A motor's rotor sheets are pressed along the shaft against a collar. Something must keep them there from behind, for the life of a rotor that turns at 4,800 rpm.

- Shaft seat behind the stack: ground, 15.029 to 15.040 mm.
- The part is pushed on from the rear until it meets the last sheet.
- An insulator with a sleeve slips over it afterwards and should be centred by it. The sleeve's bore is 19.6 mm at the stack and narrows to 19.2 at 19 mm behind it.
- The commutator begins 20.3 mm behind the stack.
- It runs inside the winding, at up to about 150 °C.
- Quantity: 2,000 a year.

A plain press-fit ring does this without a groove or thread in the shaft. It is reamed to 15 H7, so on the ground seat it has at least 0.011 mm of interference. With a 19 mm outside that gives about 29 MPa on the seat, and over 8 mm of length, at a friction of 0.12, a hold of some 1.3 kN.

The 19 mm outside comes from the insulator's sleeve, which slips over it with a few tenths of play and is centred. The length leaves over 12 mm free before the commutator.

The front end has 0.3 mm chamfers, so the bore starts straight on the seat. Free-cutting steel lets the ring be turned, reamed and parted from bar in one chucking, and it expands with the shaft when hot.

The part in CadQuery (millimetres):

```python
"""Stack ring. It holds the sheets against the shaft's collar, and centres the rear insulator.

z = 0 is its rear end; the chamfered top is its front end, which meets the last sheet.
"""

import cadquery as cq

COLLAR_D = 19
CORE_BORE = 15
STACK_RING_L, STACK_RING_EDGE = 8, 0.3


result = (
    cq.Workplane("XY")
    .circle(COLLAR_D / 2)
    .circle(CORE_BORE / 2)
    .extrude(STACK_RING_L)
    .faces(">Z")
    .edges()
    .chamfer(STACK_RING_EDGE)
)
```
